Datum: middle of the foot; x outboard, y back, z up.
- Holds one end of a bridge with two moving heads, and leads their cables up: two flat bundles, 34 × 6, which leave toward −x above z 530.
- Foot: bars at y ±58, with M8 screws at x −12 and 8 and a 5 mm dowel at x −2.
- Bridge: a plate bears on each of the planes y ±75, with M6 screws at x −11, z 459.5, 485.5, 511.5 and 537.5, and a dowel at z 524.5.
- End cap on the plane x 20: M4 at y ±62, z 462.5 and 534.5.
- Lid at z 567. Through it come a screen's M12 × 1 pivot at (−4, −63) and a 6 mm stop pin at (14, −66).
- Room: x −40 to 20, but only from −22 at z 470 to 527, where a motor stands.
- 57 N sideways at z 498 may move it 0.1.
- One piece for left and right; 240 a year.

The cables want a hollow post and the screws want solid metal, so I use a hollow 6063 profile, 40 × 150, with a void of 32 × 90. That leaves 30 mm of solid at the front and back, where the foot, bridge, cap and pivot threads lie, and 4 mm walls beside the cables.

Sideways, I is (150 × 40³ − 90 × 32³) / 12 = 554,000 mm⁴. As a free cantilever it gives 57 × 498³ / (3 × 69,000 × 554,000) = 0.06 mm, within the 0.1 allowed.

It is sawn, and both ends are milled to 567 in one set-up, which keeps them parallel. The bridge is placed by its dowels, not by the top end, so their holes are measured from the milled foot, 524.5 up on every column; that makes it stand level. A window of 84 × 30 in the inboard wall lets the cables out, and four small holes below it take two cable ties. Front and back carry the same threads, so the piece turned half round serves the other side. One further M4 hole sits in each of these faces at z 361.5.

CAD program (CadQuery, mm):

```python
"""Column. Hollow extrusion that the cables rise in; its -x side looks inboard. Both columns are alike."""

import cadquery as cq


def grid(us, vs):
    return [(u, v) for u in us for v in vs]


def both(size, middle=0):
    return (middle - size, middle + size)


PITCH = {3: 0.5, 4: 0.7, 5: 0.8, 6: 1, 8: 1.25, 10: 1.5, 12: 1}
CLEAR = {3: 3.4, 4: 4.5, 5: 5.5, 6: 6.6, 8: 9, 10: 11, 12: 12.5}
DOWEL_D = 5
DOWEL_FIT = 0.02
DOWEL_IN = 11
DOWEL_TIGHT = DOWEL_D - DOWEL_FIT
SHEET = 1.5
EDGE_BREAK = 0.3  # chamfer milled along the two long edges of each end
HALF_W = 400
DECK = 210
UNDER_DECK = DECK - SHEET
MID_BAR = 58
COLUMN_W, COLUMN_D, COLUMN_WALL, COLUMN_VOID = 40, 150, 4, 90
COLUMN_R = 0.5  # the profile's outside corners
COLUMN_X = HALF_W - COLUMN_W / 2
BEAM_Z, BEAM_H = 707, 140
BEAM_TOP = BEAM_Z + BEAM_H / 2
COLUMN_H = BEAM_TOP - SHEET - UNDER_DECK
COLUMN_BOLTS, X_BED_SCREW_S, X_BED_SCREW_T = (368, 388), 369, (-39, -13, 13, 39)
COLUMN_DOWEL_X, X_BED_DOWEL_T = sum(COLUMN_BOLTS) / 2, 26
WINDOW_Z, WINDOW_H, WINDOW_W, COLUMN_STUD_Z = 755, 30, 84, 570
BUNDLE_Y = 25
BUNDLE_W = 34
COLUMN_TIE_Z = 660
TIE_W = 3
TIE_T = 1
CAP_SCREWS = grid(both(62), both(36, BEAM_Z))
ARM_PIVOT = (376, -63)
PIVOT_COLLAR = 10
PIVOT_WASHER = 2.5
PIVOT_STUD = 22
ARM_STOP = (394, -66)
ARM_STOP_D = 6
ARM_STOP_L = 40
ARM_POCKET_H = 8
PIVOT_TAP = PIVOT_STUD - PIVOT_WASHER - SHEET + 2
SWIVEL_Z = BEAM_TOP + PIVOT_WASHER + PIVOT_COLLAR
ARM_STOP_Z = SWIVEL_Z + ARM_POCKET_H - 1 - ARM_STOP_L
# each face's sketch plane, and the way into the part along that plane's normal
INWARD = {"+X": ("YZ", -1), "-X": ("YZ", 1), "+Y": ("XZ", 1), "-Y": ("XZ", -1), "+Z": ("XY", -1), "-Z": ("XY", 1)}


def on(face, level, points=((0, 0),)):
    """Places on a face at that level, and the way in from there; points are the two other coordinates."""
    plane, inward = INWARD[face]
    origin = tuple(level if axis == face[1] else 0 for axis in "XYZ")
    return cq.Workplane(plane, origin=origin).pushPoints(points), inward


def shifted(points, du=0, dv=0):
    return [(u + du, v + dv) for u, v in points]


def bore(body, places, d, depth):
    points, inward = places
    return body.cut(points.circle(d / 2).extrude(inward * depth))


def blind_tap(body, places, m, depth):
    body = bore(body, places, m, depth)
    return bore(body, places, round(m - PITCH[m], 1), depth + 3 * PITCH[m])


def dowel_seat(body, places):
    return bore(body, places, DOWEL_TIGHT, DOWEL_IN + 2)


def both_ends(sizes):
    return [v for size in sizes for v in both(size)]


bed_holes = grid([X_BED_SCREW_S - COLUMN_X], [BEAM_Z + t - UNDER_DECK for t in X_BED_SCREW_T])

flank = (
    cq.Workplane("XY")
    .box(COLUMN_W, 2 * COLUMN_D, COLUMN_H, centered=(True, True, False))
    .edges("|Y")
    .chamfer(EDGE_BREAK)
)
void = cq.Workplane("XY").rect(COLUMN_W - 2 * COLUMN_WALL, COLUMN_VOID).extrude(COLUMN_H)
window = (
    cq.Workplane("YZ", origin=(-COLUMN_W / 2, 0, WINDOW_Z - UNDER_DECK))
    .rect(WINDOW_W, WINDOW_H)
    .extrude(COLUMN_WALL)
    .edges("|X")
    .fillet(6)
)
column = (
    cq.Workplane("XY")
    .rect(COLUMN_W, COLUMN_D)
    .extrude(COLUMN_H)
    .edges("|Z")
    .fillet(COLUMN_R)
    .intersect(flank)
    .cut(void)
    .cut(window)
)

column = blind_tap(column, on("-Z", 0, grid([x - COLUMN_X for x in COLUMN_BOLTS], both(MID_BAR))), 8, 24)
column = blind_tap(column, on("+Z", COLUMN_H, [(ARM_PIVOT[0] - COLUMN_X, ARM_PIVOT[1])]), 12, PIVOT_TAP)
column = dowel_seat(column, on("-Z", 0, grid([COLUMN_DOWEL_X - COLUMN_X], both(MID_BAR))))
tie_holes = grid(both_ends(both((BUNDLE_W + TIE_T) / 2, BUNDLE_Y)), [COLUMN_TIE_Z - UNDER_DECK])
column = bore(column, on("-X", -COLUMN_W / 2, tie_holes), CLEAR[TIE_W], COLUMN_WALL)  # for two cable ties
column = bore(
    column,
    on("+Z", COLUMN_H, shifted([ARM_STOP], -COLUMN_X)),
    ARM_STOP_D - DOWEL_FIT,
    UNDER_DECK + COLUMN_H - ARM_STOP_Z + 2,
)
for face, side in (("-Y", -1), ("+Y", 1)):
    level = side * COLUMN_D / 2
    column = blind_tap(column, on(face, level, bed_holes), 6, 12)
    column = dowel_seat(column, on(face, level, [(X_BED_SCREW_S - COLUMN_X, BEAM_Z + X_BED_DOWEL_T - UNDER_DECK)]))
    column = blind_tap(column, on(face, level, [(X_BED_SCREW_S - COLUMN_X, COLUMN_STUD_Z - UNDER_DECK)]), 4, 10)
column = blind_tap(column, on("+X", COLUMN_W / 2, shifted(CAP_SCREWS, 0, -UNDER_DECK)), 4, 9)

result = column
```
